This jaw slides radially in a lathe chuck and carries a bolted-on top jaw. A sloping groove in a plunger drives it. Depths are from the chuck's face, radii from its axis, with the jaw open.

- Guideway: 35 wide to depth 20, 62 wide from 20 to 35, 28 wide to 37.5; a 28 wide bay reaches radius 77 and depth 61. Bore 116 behind depth 24; rim radius 105.
- Plunger: front at depth 24, 31 long, moves back 16. Its T-groove's floor is at radius 31.5 there and slopes outward 13° to the rear. Head space 8.5 x 31.6; lips 10 thick, 17 apart.
- Room behind the plunger: 11.5.
- Front cover: back at depth 7, edge at radius 33; its sleeve, 55.6 across, reaches depth 44 inside the jaws; chips must not pass.
- Top jaw: 1.5 x 60° serration, pitch line 1.5 in front of the face; 14 slot for a T-nut 21 wide and 8 high.
- Pull 38 kN inward, 39.6 kN square to the slope; grip 17.5 in front of the face.
- Greased by gun from the rim. 1,200 a year.

Sliding under 38 kN calls for a hard skin on a tough core, so the jaw is milled from a 20MnCr5 block, case-hardened to 58 HRC and ground.

The ribs are 59 wide and 14.96 thick, for 0.04 play. The wedge head is 30 wide and 8.44 thick on a 12 web. Its roots are drilled 5 across before the grooves are milled, which rounds them and lets the wheel run out. They narrow the web to 11.4, so over the 24 length that bears near full stroke it sees 39,600 / (11.4 x 24) = 145 MPa. A heel with an 8 fillet braces the wedge from behind.

A step at depth 7.3 passes under the cover with a 0.3 gap. The T-slot stops at radius 40.5, which shuts chips out and stops the nut. From a nipple sunk in the outer end, drillings carry grease to closed grooves in the ribs and to the wedge's faces.

The model, in CadQuery:

```python
"""Master jaw."""

from math import cos, radians, tan
import cadquery as cq

CORE = {4: 3.3, 5: 4.2, 6: 5, 8: 6.8, 10: 8.5, 12: 10.2}
EDGE = 0.5  # small chamfers
PLAY = 0.04  # ground sliding fits
GAP = 0.5  # faces that only pass each other
ROOT = 0.5  # in the corners of the rib slots and T-slots, where the shop's square cutters leave fine steps
BORE_FLOOR = -24
WAY_W = 35
RIB_FRONT = -20
RIB_BACK = -35
RELIEF_W = 28
MARK_X, MARK_L, MARK_DEPTH = 73, 5, 0.3  # the jaw's index line, read against stroke marks on the chuck's face
WEDGE_ANGLE = 13
SLOPE = tan(radians(WEDGE_ANGLE))
WEDGE_X = 31.5
WEDGE = cq.Location((WEDGE_X, 0, BORE_FLOOR), (0, 1, 0), -WEDGE_ANGLE)
HEAD_T, HEAD_W, LIP_T, WEB_W, NECK_W = 8.5, 30, 10, 12, 17
WEDGE_PLAY = 0.06
HEAD_IN, HEAD_OUT, SHOULDER = WEDGE_PLAY / 2, HEAD_T - WEDGE_PLAY / 2, HEAD_T + LIP_T + GAP
WEDGE_END = -66
HEAD_END, HEAD_CLEAR = -3, 12  # run-out of the head's sides
HEEL_TIP, HEEL_ROOT, HEEL_FILLET = 54, 68, 8  # the heel braces the wedge against the jaw's back
GROOVE_END, GROOVE_FILLET = -4, 2  # the jaw's grooves: centre of their round end, along the wedge, and corners
HEAD_ROOT_D, HEAD_ROOT_U, HEAD_ROOT_Y = 5, 10.7, 8.2
LEAD_ANGLE = 30
WEDGE_LEAD = 1.5
LEAD_L = WEDGE_LEAD / tan(radians(LEAD_ANGLE))
JAW_OUT, JAW_STEP_X = 103, 38.5
JAW_IN, JAW_STEP_Z = 32, -7.3  # stays close under the cover over the whole stroke
JAW_W, JAW_RIB_FRONT, JAW_RIB_BACK = WAY_W - PLAY, RIB_FRONT - PLAY / 2, RIB_BACK + PLAY / 2
RIB_W, RIB_BEVEL = 59, 3
RIB_EASE_L, RIB_EASE = 4, 0.5  # a bevel keeps the load off the inner end of each rib
PAD_W, PAD_Z = 26, -36.5
PAD_FILLET = 1  # the loaded root between the pad and the back of each rib
UNDERCUT_D, UNDERCUT_Y, UNDERCUT_Z = 4, 18.3, -18.3  # round relief at the root of each rib, widened for the cutter
SLOT_W = 14  # 8 in jaw face: slot 14, serration 1.5 x 60 deg, two M12 at 25
TEE_W, TEE_TOP, TEE_FLOOR, TEE_CHAMFER = 22, -8.5, -17, 3.5
TEE_END, TEE_END_R, SLOT_END_R = 40.5, 7, 4  # the closed inner end keeps out chips and stops the T-nut
TOOTH_PITCH, TOOTH_ANGLE, TOOTH_FLAT = 1.5, 60, 0.25
TOOTH_LINE = 1.5  # pitch line above the body's face
TOOTH_ROOT = TOOTH_PITCH / 4 / tan(radians(TOOTH_ANGLE / 2))
TOOTH_TIP = TOOTH_ROOT * (1 - 2 * TOOTH_FLAT / TOOTH_PITCH)
JAW_TEETH = round((JAW_OUT - JAW_STEP_X) / TOOTH_PITCH)
NIPPLE_M, NIPPLE_Z, NIPPLE_RECESS_D, NIPPLE_RECESS_DEPTH = 6, -27, 15, 12
NIPPLE_TAP, GALLERY_END = 8, 59
GREASE_D, RIB_FEED_X, RIB_FEED_Y = 3.3, 76, 22  # grease ways to the ribs
FLUTE_L, FLUTE_W, FLUTE_DEPTH, FLUTE_R = 16, 3.3, 1, 10  # closed grooves, clear of the ribs' loaded ends
FLUTE_ZS = (RIB_FRONT - FLUTE_DEPTH + FLUTE_R, RIB_BACK + FLUTE_DEPTH - FLUTE_R)
PLUG_M = 4
PLUG_TAP = 5.5
CHANNEL_AT, CHANNEL_W, CHANNEL_DEPTH = -24, 4, 1.5  # where the plunger always covers them
PORT_D, PORT_Y = 2, 12
FEED_ANGLE, FEED_L = 38, 33
CHANNEL = WEDGE * cq.Location((0, 0, CHANNEL_AT), (0, 1, 0), -90)
FEED = cq.Location(CHANNEL.toTuple()[0], (0, 1, 0), -90 - FEED_ANGLE)


def wedge_x(u, z):
    """Where the slope that lies u outside the groove's floor crosses the height z."""
    return WEDGE_X + u / cos(radians(WEDGE_ANGLE)) + (BORE_FLOOR - z) * SLOPE


RIB_END = wedge_x(SHOULDER, RIB_FRONT - RIB_EASE)


def slope_band(u0, u1, z0, z1):
    return [(wedge_x(u, z), z) for u, z in ((u0, z0), (u1, z0), (u1, z1), (u0, z1))]


def lead_in(u, way):
    """The corner that comes off the wedge's end at the face u; way is toward the middle of the head."""
    return [(wedge_x(u + way * off, z), z) for off, z in
            ((WEDGE_LEAD, WEDGE_END), (-WEDGE_LEAD, WEDGE_END + 2 * LEAD_L), (-WEDGE_LEAD, WEDGE_END))]


def slab(points, width):
    """A profile in x and z, with its width centred on y = 0."""
    return cq.Workplane("XZ", origin=(0, width / 2, 0)).polyline(points).close().extrude(width)


def serration(count):
    """The gaps between the teeth, from x = 0 toward -x, with the pitch line on z = 0."""
    half = (TOOTH_PITCH - TOOTH_FLAT) / 2
    gaps = cq.Workplane("XZ", origin=(0, WAY_W, 0))
    for i in range(count):
        x = -i * TOOTH_PITCH
        gaps = gaps.polyline([(x, -TOOTH_ROOT), (x + half, TOOTH_TIP), (x - half, TOOTH_TIP)]).close()
    return gaps.extrude(2 * WAY_W)


def lip_groove():
    """The groove in each side of the wedge, from the centre of its round end toward -z."""
    width = SHOULDER - HEAD_OUT
    return (
        cq.Workplane("XZ", origin=(0, RIB_W / 2, WEDGE_END / 2))
        .slot2D(width - WEDGE_END, width, 90)
        .extrude(RIB_W)
        .faces("<Y or >Y").edges().fillet(GROOVE_FILLET)
    )


def t_slot():
    """From its closed end at x = 0 outward."""
    floor = cq.Sketch().rect(JAW_OUT, TEE_W - 2 * TEE_CHAMFER).vertices().fillet(TEE_END_R).reset()
    tee = cq.Sketch().rect(JAW_OUT, TEE_W).vertices().fillet(TEE_END_R).reset()
    lower = (
        cq.Workplane("XY", origin=(JAW_OUT / 2, 0, TEE_FLOOR))
        .placeSketch(floor, tee.moved(cq.Location((0, 0, TEE_CHAMFER))))
        .loft(ruled=True)
    )
    upper = (
        cq.Workplane("XY", origin=(JAW_OUT / 2, 0, TEE_FLOOR + TEE_CHAMFER))
        .placeSketch(tee)
        .extrude(TEE_TOP - TEE_FLOOR - TEE_CHAMFER)
        .faces(">Z").edges().fillet(ROOT)
    )
    neck = (
        cq.Workplane("XY", origin=(JAW_OUT / 2, 0, TEE_FLOOR))
        .rect(JAW_OUT, SLOT_W)
        .extrude(-2 * TEE_FLOOR)
        .edges("|Z").fillet(SLOT_END_R)
    )
    return lower.union(upper).union(neck)


side, tip, bevel = JAW_W / 2, TOOTH_LINE + TOOTH_TIP, JAW_OUT - RIB_BEVEL

# block, stepped for the cover, and the wedge's head
jaw = slab([(JAW_IN, JAW_RIB_BACK), (JAW_OUT, JAW_RIB_BACK), (JAW_OUT, tip), (JAW_STEP_X, tip),
            (JAW_STEP_X, JAW_STEP_Z), (JAW_IN, JAW_STEP_Z)], JAW_W)
jaw = jaw.union(slab(slope_band(HEAD_IN, HEAD_OUT, WEDGE_END, JAW_RIB_BACK), JAW_W))

# ribs, bevelled to stay inside the rim
ribs = (
    cq.Workplane("XY", origin=(0, 0, JAW_RIB_BACK))
    .polyline([(JAW_IN, -RIB_W / 2), (bevel, -RIB_W / 2), (JAW_OUT, -side), (JAW_OUT, side),
               (bevel, RIB_W / 2), (JAW_IN, RIB_W / 2)])
    .close()
    .extrude(JAW_RIB_FRONT - JAW_RIB_BACK)
)
jaw = jaw.union(ribs)

# the pad, which runs on into the heel
heel = (
    slab([(JAW_IN, WEDGE_END), (HEEL_TIP, WEDGE_END), (HEEL_ROOT, PAD_Z), (JAW_OUT, PAD_Z),
          (JAW_OUT, JAW_RIB_BACK), (JAW_IN, JAW_RIB_BACK)], PAD_W)
    .edges(cq.selectors.NearestToPointSelector((HEEL_ROOT, 0, PAD_Z)))
    .fillet(HEEL_FILLET)
)
jaw = jaw.union(heel)

# the wedge's inner face
jaw = jaw.cut(slab(slope_band(-WEDGE_X, HEAD_IN, WEDGE_END, RIB_FRONT), 2 * RIB_W))
jaw = jaw.cut(slab(lead_in(HEAD_IN, 1), 2 * RIB_W))

for hand in (1, -1):
    rib_end = (  # the ribs end clear of the plunger
        cq.Workplane("XZ", origin=(0, hand * side, 0))
        .polyline([(0, RIB_BACK), (wedge_x(SHOULDER, RIB_BACK), RIB_BACK), (RIB_END, RIB_FRONT - RIB_EASE),
                   (RIB_END + RIB_EASE_L, RIB_FRONT), (0, RIB_FRONT)])
        .close()
        .extrude(-hand * RIB_W)
    )
    groove = lip_groove().translate(((HEAD_OUT + SHOULDER) / 2, hand * (WEB_W + RIB_W) / 2, GROOVE_END))
    head_side = (  # side of the head
        cq.Workplane("XZ", origin=(HEAD_T / 2, hand * HEAD_W / 2, WEDGE_END / 2))
        .slot2D(2 * HEAD_END - WEDGE_END + HEAD_CLEAR, HEAD_CLEAR, 90)
        .extrude(-hand * RIB_W)
    )
    head_root = (
        cq.Workplane("XY", origin=(HEAD_ROOT_U, hand * HEAD_ROOT_Y, GROOVE_END))
        .circle(HEAD_ROOT_D / 2)
        .extrude(WEDGE_END)
    )
    lead = (  # lead-in on the gripping face
        cq.Workplane("XZ", origin=(0, hand * (NECK_W / 2 - GAP), 0))
        .polyline(lead_in(HEAD_OUT, -1))
        .close()
        .extrude(-hand * RIB_W)
    )
    undercut = (  # relief at the rib's root
        cq.Workplane("YZ")
        .transformed(offset=(hand * UNDERCUT_Y, UNDERCUT_Z, 0), rotate=(0, 0, 90 - hand * 45))
        .center(UNDERCUT_D, 0)
        .slot2D(3 * UNDERCUT_D, UNDERCUT_D)
        .extrude(JAW_OUT)
    )
    flutes = (  # grease grooves in both faces of the rib
        cq.Workplane("XZ", origin=(0, hand * RIB_FEED_Y + FLUTE_W / 2, 0))
        .pushPoints([(RIB_FEED_X, z) for z in FLUTE_ZS])
        .slot2D(FLUTE_L + 2 * FLUTE_R, 2 * FLUTE_R)
        .extrude(FLUTE_W)
    )
    jaw = jaw.cut(rib_end)
    for tool in (groove, head_side, head_root):
        jaw = jaw.cut(tool.val().moved(WEDGE))
    jaw = jaw.cut(lead).cut(undercut).cut(flutes)

# roots of the ribs at the pad
jaw = (
    jaw.edges("|X")
    .edges(cq.selectors.BoxSelector((JAW_IN, -RELIEF_W / 2, RIB_BACK), (JAW_OUT, RELIEF_W / 2, RIB_BACK + PLAY)))
    .fillet(PAD_FILLET)
)

jaw = jaw.cut(t_slot().translate((TEE_END, 0, 0)))
jaw = jaw.cut(serration(JAW_TEETH).translate((JAW_OUT - TOOTH_PITCH / 2, 0, TOOTH_LINE)))
jaw = jaw.cut(
    cq.Workplane("XY", origin=(MARK_X, -side, -MARK_L / 2)).polygon(4, 2 * MARK_DEPTH).extrude(MARK_L)
)

# nipple recess and grease gallery
recess_end = JAW_OUT - NIPPLE_RECESS_DEPTH
tap_end = recess_end - NIPPLE_TAP
gallery = (
    cq.Workplane("XZ", origin=(0, 0, NIPPLE_Z))
    .polyline([(JAW_OUT, 0), (JAW_OUT, NIPPLE_RECESS_D / 2 + EDGE), (JAW_OUT - EDGE, NIPPLE_RECESS_D / 2),
               (recess_end, NIPPLE_RECESS_D / 2), (recess_end, NIPPLE_M / 2), (tap_end, NIPPLE_M / 2),
               (tap_end, CORE[NIPPLE_M] / 2), (GALLERY_END, CORE[NIPPLE_M] / 2), (GALLERY_END, 0)])
    .close()
    .revolve(360, (0, 0, 0), (1, 0, 0))
)
jaw = jaw.cut(gallery)

# grease ways to the ribs
jaw = jaw.cut(
    cq.Workplane("XZ", origin=(RIB_FEED_X, RIB_W / 2, NIPPLE_Z)).circle(GREASE_D / 2).extrude(RIB_W)
)
for hand in (1, -1):
    jaw = jaw.cut(
        cq.Workplane("XZ", origin=(RIB_FEED_X, hand * RIB_W / 2, NIPPLE_Z))
        .circle(PLUG_M / 2)
        .extrude(hand * PLUG_TAP)
    )
jaw = jaw.cut(
    cq.Workplane("XY", origin=(0, 0, RIB_FRONT))
    .pushPoints([(RIB_FEED_X, hand * RIB_FEED_Y) for hand in (1, -1)])
    .circle(GREASE_D / 2)
    .extrude(RIB_BACK - RIB_FRONT)
)

# and to the wedge
jaw = jaw.cut(cq.Workplane(cq.Plane(FEED)).circle(GREASE_D / 2).extrude(-FEED_L))
jaw = jaw.cut(
    cq.Workplane(cq.Plane(CHANNEL)).slot2D(2 * PORT_Y + CHANNEL_W, CHANNEL_W, 90).extrude(-CHANNEL_DEPTH)
)
jaw = jaw.cut(
    cq.Workplane(cq.Plane(CHANNEL))
    .pushPoints([(0, hand * PORT_Y) for hand in (1, -1)])
    .circle(PORT_D / 2)
    .extrude(-HEAD_T)
)

result = jaw
```
